This left half of a toy robot's head joins the right half on the middle plane and encloses face, speaker and neck. From the ears' axis on that plane (x to the rear, z up), it holds a stack of face panes with round ends, 65 x 38.4 mm and 3.9 mm thick, from x = -29 and centred 2.4 mm low; a 28 mm speaker that faces rearward at x = 32, z = 1.5; a round crown cap of 33 mm on top; and an ear disc of 34.6 mm, seated 33 mm from the plane and held by a screw in its middle. The disc's fin points up and to the rear at 44 degrees; its underside lies 36.8 mm from the plane and needs backing 28 mm from the ears' axis. The torso's oval neck, 34 x 24 mm at x = 2, has a screw hole at its side at z = -13.1, and the torso's roof lies at z = -25.1. A child may push down with 70 N at x = 16 on top, and 100,000 are made a year.

Face, speaker and crown cap all cross the middle plane, so two halves can trap them without screws of their own. I mould the half in ABS, 1.5 mm thick and growing to 3.1 mm at the open rim round the face.

Two ribs hold the 3.9 mm stack of panes. For draft, their gap grows from 4.1 mm at the side wall to 4.8 mm at the seam, so they hold the stack closest at its ends. A baffle with a 24 mm hole, 1.6 mm thick at the side wall and 1.1 mm at the seam, carries the speaker and separates the front of its cone from the back. Five slits behind it run out from the seam, so the mould needs no slide for them.

Three screws join the halves on a circle of 11 mm radius, and the ear disc covers their wells. The neck's screw also goes in under the disc.

A web from the floor to the uppermost of these screws' bosses holds the neck screw's boss and takes a push downward. At the seam the floor lies 0.3 to 0.4 mm over the torso's roof before the neck, but 0.8 mm and more behind it, where a push at x = 16 tips the head. So the roof doesn't relieve the neck's two screws, one to each side, and they carry the whole 70 N. The neck's rear edge stops the tipping first, 10.4 mm below the screws, with 70 x 14 / 10.4 = 94 N. Each screw thus takes 35 N downward and 47 N lengthwise, together 59 N. On 2.3 x 1.6 mm of ABS that is 16 MPa, which it bears, as it yields at about 40 MPa.

The part in CadQuery (millimetres):

```python
"""Helmet left."""

import math
import cadquery as cq

WALL = 1.6
DRAFT, FINE_DRAFT, SHUT_DRAFT = 1.0, 0.6, 2.2  # shells; ribs, bosses and bores; edges along which the mould shuts
PILOT_D, CLEAR_D, WELL_D, BOSS_D = 1.85, 2.6, 4.8, 5.0
SEAM_SEAT, SPIGOT_D, SPIGOT_H = 2.8, 3.8, 1.0  # where a screw joins two halves: its head's depth, and the spigot round it
HEAD_X, HEAD_Z = -4, 119.5
HELMET_WALL, RIM_WALL, RIM_ROUND = 1.5, 3.1, 1
HELMET_ROWS = [(-48, 35.5, 19.6, -2.5, -24.9, 3.8, 3.8), (-38, 35.8, 21, -2.3, -24.9, 3.7, 3.8), (-30, 36.4, 24.6, -2, -24.8, 3.2, 3.8),
               (-14, 37.7, 33, -1, -24.7, 2.5, 3.8), (0, 38.4, 38, 0, -24.7, 2.25, 3.8), (11, 37.6, 39.3, 1.5, -24.6, 2.15, 3.6)]
HELMET_BACK = 43.4
BROW_X, NOSE_X, CHIN_X, RIM_SWEEP = -44.6, -43.3, -37.4, 150  # the rim at the seam, and its radius in plan
HELMET_SCREW_R = 11
EAR_D = 34.6
EAR_SEAT = 33
EAR_FLOOR = 5.6
FIN_ANGLE = 44
FIN_UNDER = 3.8
FIN_PEG_R = 28
CROWN_D, CROWN_TOP, CROWN_TILT, CROWN_DEPTH = 33, 38, 12, 10
CROWN_TAB_W = 8
CROWN_TAB_T = 1.4
VISOR_W = 63
VISOR_H = 36.4
VISOR_Z = -2.4
VISOR_SEAT = -29
PANE_T = 1.3
SPEAKER_X, SPEAKER_Z, SPEAKER_WEB, BAFFLE_T = 32, 1.5, 9.5, 1.6
SLIT_PITCH, SLIT_W, SLIT_LENGTHS = 3.4, 1.9, (6.5, 9, 10, 9, 6.5)  # sound slits to each side of the seam
NECK_X = -2
NECK_A = 17
NECK_B = 12
HEAD_SCREW_Z = 106.4
SPEAKER_D = 28
SPEAKER_RIM = 2


def sin(degrees):
    return math.sin(math.radians(degrees))


def cos(degrees):
    return math.cos(math.radians(degrees))


def tan(degrees):
    return math.tan(math.radians(degrees))


def polar(r, angle):
    return r * cos(angle), r * sin(angle)


def bearing(a, b):
    """The direction from a to b, in degrees."""
    return math.degrees(math.atan2(b[1] - a[1], b[0] - a[0]))


def solids(shapes):
    """A workplane that holds these solids."""
    return cq.Workplane().newObject(shapes)


def pin(at, way, d, length, draft=FINE_DRAFT):
    """A round post or core pin: d across at its root, thinner toward its tip (thicker if draft is negative)."""
    at, way = cq.Vector(*at), cq.Vector(*way)
    if not draft:
        return cq.Solid.makeCylinder(d / 2, length, at, way)
    return cq.Solid.makeCone(d / 2, d / 2 - length * tan(draft), length, at, way)


def pilot(at, way, length):
    """The hole in which a tapping screw cuts its thread."""
    return pin(at, way, PILOT_D, length)


def hull(workplane, *circles):
    """The outline, on a workplane, of a band round these circles (x, y, r); they are given anticlockwise."""
    after = circles[1:] + circles[:1]
    normals = [bearing(a, b) - math.degrees(math.acos((a[2] - b[2]) / math.dist(a[:2], b[:2]))) for a, b in zip(circles, after)]
    on = lambda c, angle: (c[0] + c[2] * cos(angle), c[1] + c[2] * sin(angle))
    outline = workplane.moveTo(*on(circles[0], normals[-1]))
    for k, (a, b) in enumerate(zip(circles, after)):
        turn = (normals[k] - normals[k - 1]) % 360
        outline = outline.threePointArc(on(a, normals[k - 1] + turn / 2), on(a, normals[k])).lineTo(*on(b, normals[k]))
    return outline.close()


def slab(x0, x1, z0, z1, root, tip, draft=FINE_DRAFT):
    """A block along -y, drawn from the depth root to the depth tip. It has these sizes at its root, and is thinner toward its tip (thicker if draft is negative)."""
    corners = lambda depth, less: cq.Wire.makePolygon(
        [cq.Vector(x, -depth, z) for x, z in ((x0 + less, z0 + less), (x1 - less, z0 + less), (x1 - less, z1 - less), (x0 + less, z1 - less))], close=True)
    return cq.Solid.makeLoft([corners(root, 0), corners(tip, abs(tip - root) * tan(draft))], True)


def between(rows, x):
    """The row at x, on curves that pass through the rows and never overshoot them."""
    rates = [[(v - u) / (b[0] - a[0]) for u, v in zip(a, b)] for a, b in zip(rows, rows[1:])]
    slopes = [rates[0], *([2 * p * q / (p + q) if p * q > 0 else 0 for p, q in zip(a, b)] for a, b in zip(rates, rates[1:])), [1] + [0] * (len(rows[0]) - 1)]
    k = sum(row[0] <= x for row in rows[1:-1])
    h = rows[k + 1][0] - rows[k][0]
    t = (x - rows[k][0]) / h
    return [(1 + 2 * t) * (1 - t) ** 2 * a + t * (1 - t) ** 2 * h * p + t * t * (3 - 2 * t) * b + t * t * (t - 1) * h * q for a, b, p, q in zip(rows[k], rows[k + 1], slopes[k], slopes[k + 1])]


CROWN = cq.Location(cq.Vector(0, 0, CROWN_TOP), cq.Vector(0, 1, 0), -CROWN_TILT)


def helmet_section(x, half, top, mid, bottom, above, below, past, lean):
    """Half a section, from the seam on top round the left side to the seam below. Top and bottom lean in from the seam, for draft."""
    fine = []
    for k in range(401):
        high, fullness = (top - mid, above) if k <= 200 else (bottom - mid, below)
        y = (half + past) * abs(sin(k * 0.45)) ** (2 / fullness) * (0 < k < 400)
        fine.append(cq.Vector(x, past - y, mid + (high - math.copysign(lean * y, high)) * abs(cos(k * 0.45))))
    run = [0.0]
    for a, b in zip(fine, fine[1:]):
        run.append(run[-1] + (b - a).Length)
    points = [fine[0]]
    for k in range(1, 14):
        s = run[-1] * k / 14
        i = sum(r <= s for r in run) - 1
        points.append(fine[i] + (fine[i + 1] - fine[i]) * ((s - run[i]) / (run[i + 1] - run[i])))
    points.append(fine[-1])
    ways = [cq.Vector(0, way, -lean).normalized() * (run[-1] / 14) for way in (-1, 1)]
    return cq.Wire.assembleEdges([cq.Edge.makeSpline(points, tangents=ways, parameters=list(range(15)), scale=False), cq.Edge.makeLine(points[-1], points[0])])


def helmet_form(walls=0.0):
    """The left half of the helmet, less so many walls; a room reaches past the seam and the rim."""
    sections, past, front, dome = [], 1.0 * bool(walls), HELMET_ROWS[0][0], HELMET_ROWS[-1][0]
    for k in range(12):
        x = front - 2 * past + (dome - front + 2 * past) * k / 11
        _, half, top, mid, bottom, above, below = between(HELMET_ROWS, x)
        wall = walls * between([(front - 2, RIM_WALL), (CHIN_X, RIM_WALL), (VISOR_SEAT + 4, HELMET_WALL), (dome, HELMET_WALL)], x)[1]
        slope = between(HELMET_ROWS, x + 0.5)[2] - between(HELMET_ROWS, x - 0.5)[2]
        sections.append(helmet_section(x, half - wall, top - wall * math.hypot(1, slope), mid, bottom + wall, above, below, past, tan(DRAFT)))
    for angle in (9, 18, 27, 36, 45, 54, 63, 72, 80, 86):  # the dome at the back
        size, low = cos(angle), (1 - sin(angle) ** 2.6) ** 0.46
        fullness = [2 + (n - 2) * size ** 2 for n in (above, below)]
        sections.append(helmet_section(dome + (HELMET_BACK - dome - wall) * sin(angle), (half - wall) * size, mid + (top - wall - mid) * size, mid,
                                       mid + (bottom + wall - mid) * low, *fullness, past, tan(DRAFT) / max(size, 0.3)))
    return cq.Solid.makeLoft(sections)


def before_rim():
    """All that lies in front of the helmet's rim, which curves back toward the chin and the cheeks."""
    top, bottom, wires = HELMET_ROWS[0][2], HELMET_ROWS[0][4], []
    for y in (3, -12, -27, -42):
        shift = -y * tan(3) + y * y / (2 * RIM_SWEEP)
        edge = [cq.Vector(x + shift, y, z) for x, z in ((BROW_X - 0.4, top + 12), (BROW_X, top), (NOSE_X, -5), (CHIN_X, bottom), (CHIN_X + 6, bottom - 9))]
        far = [edge[-1], cq.Vector(-70, y, edge[-1].z), cq.Vector(-70, y, edge[0].z), edge[0]]
        wires.append(cq.Wire.assembleEdges([cq.Edge.makeSpline(edge), *(cq.Edge.makeLine(a, b) for a, b in zip(far, far[1:]))]))
    return cq.Solid.makeLoft(wires)


IN = (0, 1, 0)
OUT = (0, -1, 0)
UP = (0, 0, 1)


def helmet_screws():
    return [polar(HELMET_SCREW_R, 90 + 120 * k) for k in range(3)]


def well(x, z, floor):
    """The well through which a screw goes into a half, from its floor outward."""
    return pin((x, -floor, z), OUT, WELL_D, 45, -FINE_DRAFT)


def seam_holes(x, z):
    """What a screw across the seam takes out of its boss: socket and clearance."""
    return [pin((x, 0, z), OUT, SPIGOT_D + 0.15, SPIGOT_H + 0.2), pin((x, 0, z), OUT, CLEAR_D, SEAM_SEAT, 0), well(x, z, SEAM_SEAT)]


def helmet_openings():
    """Crown, neck and sound slits, all open to the seam."""
    neck = cq.Workplane("XY", origin=(NECK_X - HEAD_X, 0, HELMET_ROWS[0][4] - 2)).ellipse(NECK_A + 0.15, NECK_B + 0.15).extrude(6)
    slits = [slab(SPEAKER_X + 5, HELMET_BACK + 2, z - SLIT_W / 2, z + SLIT_W / 2, -1, length, SHUT_DRAFT)
             for k, length in enumerate(SLIT_LENGTHS) for z in [SPEAKER_Z + SLIT_PITCH * (k - 2)]]
    return [pin((0, 0, -CROWN_DEPTH - 2), UP, CROWN_D + 0.2, CROWN_DEPTH + 5, 0).moved(CROWN), neck.val(), *slits]


neck = (NECK_X - HEAD_X, HEAD_SCREW_Z - HEAD_Z)

# two ribs, between which visor, eye plate and face plate stand
ribs = (
    cq.Workplane(obj=slab(VISOR_SEAT - 1.93, VISOR_SEAT - 1.93 + 1.85, -40, 40, 37, -1))
    .union(slab(VISOR_SEAT + 3 * PANE_T + 0.08, VISOR_SEAT + 3 * PANE_T + 0.08 + 1.85, -40, 40, 37, -1))
    .cut(hull(cq.Workplane("YZ", origin=(VISOR_SEAT - 3, 0, 0)),
              (-(VISOR_W - VISOR_H) / 2, VISOR_Z, VISOR_H / 2 + 0.15), (5, VISOR_Z, VISOR_H / 2 + 0.4)).extrude(10))
)

# socket for the crown cap's tab
socket = (
    cq.Workplane(obj=slab(-CROWN_TAB_W / 2 - 1.6, CROWN_TAB_W / 2 + 1.6, -CROWN_DEPTH - 1.6, 2, 32, CROWN_D / 2 - 2).moved(CROWN))
    .cut(slab(-CROWN_TAB_W / 2 - 0.2, CROWN_TAB_W / 2 + 0.2, -CROWN_DEPTH - 0.15, CROWN_TAB_T - CROWN_DEPTH + 0.15, CROWN_D / 2 - 2, 24).moved(CROWN))
)

# a baffle parts the cone's front from its back, and two notched webs hold the speaker's gasket on it
baffle = (
    cq.Workplane(obj=slab(SPEAKER_X - 0.2, SPEAKER_X - 0.2 + BAFFLE_T, -40, 40, SPEAKER_D - 2, -1))
    .union(solids([slab(SPEAKER_X - 4, SPEAKER_X + 0.6, z - 0.8, z + 0.8, 32, 8.2) for z in (SPEAKER_Z - SPEAKER_WEB, SPEAKER_Z + SPEAKER_WEB)]))
    .cut(pin((SPEAKER_X - 1.2, 0, SPEAKER_Z), (1, 0, 0), SPEAKER_D + 0.2, 1.2, 0))
    .cut(pin((SPEAKER_X, 0, SPEAKER_Z), (1, 0, 0), SPEAKER_D - 2 * SPEAKER_RIM, BAFFLE_T, 0))
)

room = (
    cq.Workplane(obj=helmet_form(1))
    .cut(pin((0, -40, 0), IN, EAR_D + 4, 40 - EAR_SEAT + HELMET_WALL, DRAFT))  # floor of the ear's seat
    .cut(solids([pin((x, -EAR_SEAT, z), IN, WELL_D + 3.2, EAR_SEAT) for x, z in helmet_screws()]))
    .cut(solids([pin((0, -EAR_SEAT, 0), IN, BOSS_D, 4), pin((neck[0], -EAR_SEAT, neck[1]), IN, WELL_D + 3, EAR_SEAT - NECK_B - 0.05)]))
    .cut(slab(neck[0] - 0.8, neck[0] + 0.8, HELMET_ROWS[0][4], HELMET_SCREW_R, EAR_SEAT, NECK_B + 0.4))  # a web takes a push on the head to the neck's screw
    .cut(ribs)
    .cut(socket)
    .cut(baffle)
)

x, z = polar(FIN_PEG_R, FIN_ANGLE)
peg = pin((x, -28.3, z), OUT, 3.2, EAR_SEAT + FIN_UNDER - 28.4, DRAFT).cut(helmet_form(0.5))

half = (
    cq.Workplane(obj=helmet_form())
    .cut(before_rim())
    .faces("<X").edges("<Y").fillet(RIM_ROUND)
    .cut(room)
    .cut(solids(helmet_openings()))
    .cut(pin((0, -EAR_SEAT, 0), OUT, EAR_D + 0.2, 10, -DRAFT))  # the ear's seat
    .union(pin((0, -EAR_SEAT, 0), OUT, BOSS_D, EAR_FLOOR - 1.5))
    .cut(pilot((0, 1.5 - EAR_SEAT - EAR_FLOOR, 0), IN, 9))
    .cut(solids([well(*neck, NECK_B + WALL), pin((neck[0], -NECK_B, neck[1]), OUT, CLEAR_D, WALL, 0)]))
    .union(peg)  # a peg backs the fin
    .cut(solids([hole for x, z in helmet_screws() for hole in seam_holes(x, z)]))
)

result = half
```
